Needed: 50,000 a year of the piece that joins a fan to the back of a filter frame and leads the air between them. Datum: centre of the joint, x across, y up, z toward the filter.

- Frame: opening 183 square at z = 0, widening forward, with bars across it from z = 4.5 on; screw bosses on a 186 square for 3.5 mm screws. Small windows at x = ±105.5, y = 79 and -73, about 2.5 x 5.7, must be shut; the surfaces around them reach x = ±111. Elsewhere stay within 200 square.
- Fan: 120 square, 0.55 kg, bore 115, holes on a 105 square. Screws 3.9 x 60 pass 47 mm of fan and guards first.
- Mains cord, 6.2 diameter, held at x = 76, y = -36 by two 3.9 x 13 screws 20.6 apart; 60 N tug.
- Fan seat no deeper than z = -15.
- Water inside must run forward, clear of the joint.
- Self-extinguishing, V-0.

Depth is short, so the funnel goes from a 178 mm square to the 115 mm bore within a 12 mm deep carrier. That turns the air sharply, but it draws on the whole filter. Its lower wall falls forward to a spigot, 182 mm square and 4 mm high, which drips past the joint instead of into it.

The plate is 199 mm square. Ears reach 220 mm across only at the windows, and small blocks on them plug the openings.

Four bosses take the fan screws. Of their 60 mm, 13 mm bite in pilot holes 14 mm deep, which are closed at the inner end so that no air leaks. Two further bosses and a 3 mm thick saddle support the cord 14 mm behind the joint.

It is injection moulded in PC-ABS V0 with 2.2 mm walls. Funnel, bosses and holes all draw along the fan's axis, so the mould needs no slides.

The part in build123d (millimetres):

```python
"""Carrier."""

from math import radians, tan
from build123d import *

WALL = 2
DRAFT = 1
PLAY = 0.3
RIB_DRAFT = 0.5
HOOK_X = 104.8
HOOK_W = 16
HOOKS_Y = (79, -73)  # heights of the frame's windows
HOOKS_AT = [(side, y) for y in HOOKS_Y for side in (1, -1)]
CATCH = 1.5
BARB_W = 5
BARB_X, BARB_H = HOOK_X + CATCH, CATCH + PLAY
SOCKET_W = HOOK_W + 2
TRAY_R = 4
TRAY_FALL, COLLAR_FALL = 5, 15  # taper of the window plugs; angle at which the spigot's inside falls forward
CARRIER, CARRIER_WALL, CARRIER_DEPTH, CARRIER_PITCH, CARRIER_EARS = 199, 2.2, 12, 186, 220
SPIGOT, SPIGOT_R, SPIGOT_T, SPIGOT_H = 182, 20, 2.2, 4
CARRIER_SCREW = (3.5, 9.5)
FAN_SCREW = (3.9, 60)
PILOT, FAN_PILOT, CLAMP_PILOT, BOSS_FLOOR = 0.8, 14, 11, 1.5  # a pilot hole is 0.8 of its screw; its depths
EAR_D = 9
CLAMP_X = 76
CLAMP_Y = -36
CLAMP_DEPTH = 14
CLAMP_PITCH = 20.6
CLAMP_T = 3
CLAMP_SCREWS = [(CLAMP_X + side * CLAMP_PITCH / 2, CLAMP_Y) for side in (-1, 1)]
FAN_PITCH = 105
FAN_BORE = 115
CORNERS = [(1, 1), (-1, 1), (-1, -1), (1, -1)]
FAN_SCREWS = [(x * FAN_PITCH / 2, y * FAN_PITCH / 2) for x, y in CORNERS]
CARRIER_BOSSES = ((CARRIER_DEPTH, FAN_SCREWS, FAN_PILOT), (CLAMP_DEPTH, CLAMP_SCREWS, CLAMP_PILOT))
ON_BASE = (Align.CENTER, Align.CENTER, Align.MIN)


def slope(angle):
    return tan(radians(angle))


def pilot_hole(screw, depth):
    with BuildPart() as hole:
        mean, draft = PILOT * screw[0] / 2, depth / 2 * slope(RIB_DRAFT)
        Cone(mean + draft, mean - draft, depth, align=ON_BASE)
    return hole.part


def funnel(skin):
    """The air passage from the spigot to the fan's bore; with a skin, its wall too."""
    with BuildPart() as body:
        with BuildSketch(Plane.XY.offset(-skin)) as mouth:
            RectangleRounded(SPIGOT - 2 * SPIGOT_T, SPIGOT - 2 * SPIGOT_T, SPIGOT_R - SPIGOT_T)
        throat = [Vector(corner.X, corner.Y).normalized() * (FAN_BORE / 2 + skin) for corner in mouth.vertices()]
        throat.sort(key=lambda point: point.get_signed_angle(Vector(1, 0)))
        with BuildSketch(Plane.XY.offset(BOSS_FLOOR * (1 - skin / CARRIER_WALL) - CARRIER_DEPTH)):
            with BuildLine():
                for a, b in zip(throat, throat[1:] + throat[:1]):
                    ThreePointArc(a, (a + b).normalized() * a.length, b)
            make_face()
        loft(ruled=True)
    return body.part


with BuildPart() as carrier:
    with BuildSketch():
        RectangleRounded(CARRIER, CARRIER, TRAY_R)
        with Locations([(0, y) for y in HOOKS_Y]):  # ears lie on the surfaces around the frame's windows
            RectangleRounded(CARRIER_EARS, SOCKET_W, WALL)
    extrude(amount=-CARRIER_WALL, taper=DRAFT)
    with BuildSketch(), Locations([(side * (BARB_X - BARB_H / 2 + PLAY / 3), y) for side, y in HOOKS_AT]):  # blocks on the ears plug the windows
        Rectangle(CATCH, BARB_W)
    extrude(amount=WALL, taper=TRAY_FALL)
    for inset, taper, mode in ((0, DRAFT, Mode.ADD), (SPIGOT_T, -COLLAR_FALL, Mode.SUBTRACT)):  # the spigot drips into the frame's collar, downhill of the joint
        with BuildSketch():
            RectangleRounded(SPIGOT - 2 * inset, SPIGOT - 2 * inset, SPIGOT_R - inset)
        extrude(amount=SPIGOT_H, taper=taper, mode=mode)
    add(funnel(CARRIER_WALL))
    for seat, places, _ in CARRIER_BOSSES:  # bosses for the fan and the cord clamp
        with BuildSketch(Plane.XY.offset(-seat)), Locations(places):
            Circle(EAR_D / 2 - PLAY)
        extrude(amount=seat - 1, taper=-DRAFT)
    with BuildSketch(Plane.XY.offset(-CLAMP_DEPTH)), Locations((CLAMP_X, CLAMP_Y)):  # saddle under the cord
        Rectangle(CLAMP_PITCH, CLAMP_T)
    extrude(amount=CLAMP_DEPTH - 1, taper=-DRAFT)
    add(funnel(0), mode=Mode.SUBTRACT)
    with Locations((0, 0, -CARRIER_DEPTH)):
        Cylinder(FAN_BORE / 2, BOSS_FLOOR, align=ON_BASE, mode=Mode.SUBTRACT)
    for seat, places, depth in CARRIER_BOSSES:  # the bosses run on inside and close the holes
        with BuildSketch(Plane.XY.offset(-seat)), Locations(places):
            Circle(FAN_SCREW[0] + 0.2)
        extrude(amount=depth + BOSS_FLOOR, taper=DRAFT)
        with Locations((0, 0, -seat)), Locations(places):
            add(pilot_hole(FAN_SCREW, depth), mode=Mode.SUBTRACT)
    with GridLocations(CARRIER_PITCH, CARRIER_PITCH, 2, 2):
        Hole((CARRIER_SCREW[0] + 2 * PLAY) / 2)

result = carrier.part
```
